The front deck of a small robot, a 4 mm aluminium plate by which it is also lifted, needs two supports at its rear edge, or 20 a year. Each stands on the flat top of a 12 mm wide frame bar, with the deck's underside 90 mm above that; an M4 screw comes up through the bar and reaches 8 mm past its top, and another comes down through the deck and reaches 8 mm below it, both on the support's middle line. Lifting can pull or press on each with up to 150 N, and they stand in dust and disinfectant mist.

The load is small: 150 N on a 12 mm square with an M4 hole is little over 1 MPa. What matters is that the two are equally long, so that the deck lies flat, and that the threads hold.

I saw them from 12 mm square 6061 bar, which matches the width of the frame bar below, and face both ends to 90 mm. Square bar also stands firmly on its end faces and can be held with a spanner while the screws are tightened. Each end has an M4 thread 10 mm deep, so the screws' 8 mm all bear and don't bottom. Facing, drilling and tapping are done in a square collet, which keeps the threads on the middle line. The posts are painted grey.

The part in CadQuery (millimetres):

```python
"""Rear post."""

from math import radians, tan
import cadquery as cq

PITCH = {3: 0.5, 4: 0.7, 5: 0.8, 6: 1}
BAR = 12  # rails, guide arms and posts
HULL_TOP = 73
FLOOR_T = 3
FLOOR_TOP = HULL_TOP + FLOOR_T
RAIL_TOP = FLOOR_TOP + BAR
DECK_TOP = 182
DECK_T = 4
DECK_UNDER = DECK_TOP - DECK_T


def tapped(size, length):
    """A thread of that length, in a hole drilled three pitches deeper."""
    pitch = PITCH[size]
    r = round(size - pitch, 1) / 2
    depth = round(length + 3 * pitch, 1)
    return (
        cq.Workplane("XZ")
        .polyline([
            (0, 0),
            (size / 2, 0),
            (size / 2, length),
            (r, length),
            (r, depth),
            (0, depth + r * tan(radians(31))),
        ])
        .close()
        .revolve(360, (0, 0, 0), (0, 1, 0))
    )


REAR_POST_L = DECK_UNDER - RAIL_TOP

length = REAR_POST_L
hole = tapped(4, 10)

post = (
    cq.Workplane("XY")
    .box(BAR, BAR, length, centered=(True, True, False))
    .cut(hole)
    .cut(hole.mirror("XY").translate((0, 0, length)))
)

result = post
```
